Each hand of a toy robot ends in a clear dome, lit from inside by a red, a green and a blue lamp that should sparkle and not show as three points. The dome is trapped as the two halves of a cuff close round it. Measured from the lower face of the cuff's groove, the groove is 1.2 mm high at its floor, with a radius of 17.5 mm, and its lips leave an opening of 16.5 mm radius. The lamp board's face is 12.3 mm above the datum, and below it the dome may hang down by up to 15 mm. A child may grip it and pull with 90 N, and the toy is dropped and posted. Two a toy make 200,000 a year.

Flat facets break up the light of the three lamps, so the outside is a ball of 16.9 mm radius cut by rings of flats, each 16.45 mm from the centre. The inside is a plain ball of 15 mm radius. That keeps the wall between 1.45 mm at the middle of a facet and 1.9 mm at most, which fills evenly and shows no sink marks.

A flange 1 mm thick and 17.3 mm in radius sits in the groove with 0.2 mm of play at its edge and 0.1 mm above and below. It overlaps the cuff's lip by 0.8 mm. A 90 N pull shears it by only 90 / (2π × 16.3 × 1) = 0.9 MPa. It bends more than it shears, for it bears on its edge, up to 1.5 mm out from the wall: 6 × 90 × 1.5 / (2π × 15.8 × 1²) = 8 MPa, still far below the 45 MPa or so at which clear ABS yields. The dome hangs just under 12 mm below the flange.

The dome is of clear ABS (MABS), which takes the gloss of a polished mould and yields before it breaks. SAN is as clear, stronger and cheaper, but it is brittle: it breaks at about 3% of stretch without yielding, and a hand can be the first thing to hit the floor, so a dropped toy could leave sharp splinters. Drop tests on moulded domes must still confirm the clear ABS. Injection moulding forms facets and flange together, and the shape draws straight out of two mould halves.

The part in FreeCAD (millimetres):

```python
"""Dome, of clear ABS (MABS). The origin is the centre of the ball, 4.7 above the lower face of the cuff's groove; z points up, to the lamp board."""

import FreeCAD as App
import Part
from FreeCAD import Vector

RELIEF = 0.5
DOME_R, DOME_Z, DOME_FLANGE = 16.9, -34.6, (17.3, -39.2, -38.2)
DOME_FACETS = [(0, 1, 0), (20, 6, 0), (39, 12, 15), (58, 12, 0), (76, 12, 15)]  # polar angle, count, first azimuth


def block(x, y, z):
    return Part.makeBox(x[1] - x[0], y[1] - y[0], z[1] - z[0], Vector(x[0], y[0], z[0]))


def ball(radius):
    """A sphere whose poles and seam are turned away from the part that is used."""
    return Part.makeSphere(radius, Vector(0, 0, 0), Vector(0, 1, 0))


radius, low, high = DOME_FLANGE
origin = Vector(0, 0, 0)
facet = block((-12, 12), (-12, 12), (-DOME_R - 3, 0.45 - DOME_R))

dome = ball(DOME_R)
for tilt, count, first in DOME_FACETS:
    tilted = facet.rotated(origin, Vector(0, 1, 0), tilt)
    for k in range(count):
        dome = dome.cut(tilted.rotated(origin, Vector(0, 0, 1), first + k * 360 / count))
dome = dome.cut(block((-20, 20), (-20, 20), (low - DOME_Z + RELIEF, 20)))
dome = dome.fuse(Part.makeCylinder(radius, high - low, Vector(0, 0, low - DOME_Z)))  # flange
dome = dome.cut(ball(DOME_R - 1.9))

result = dome
Part.show(result)
```
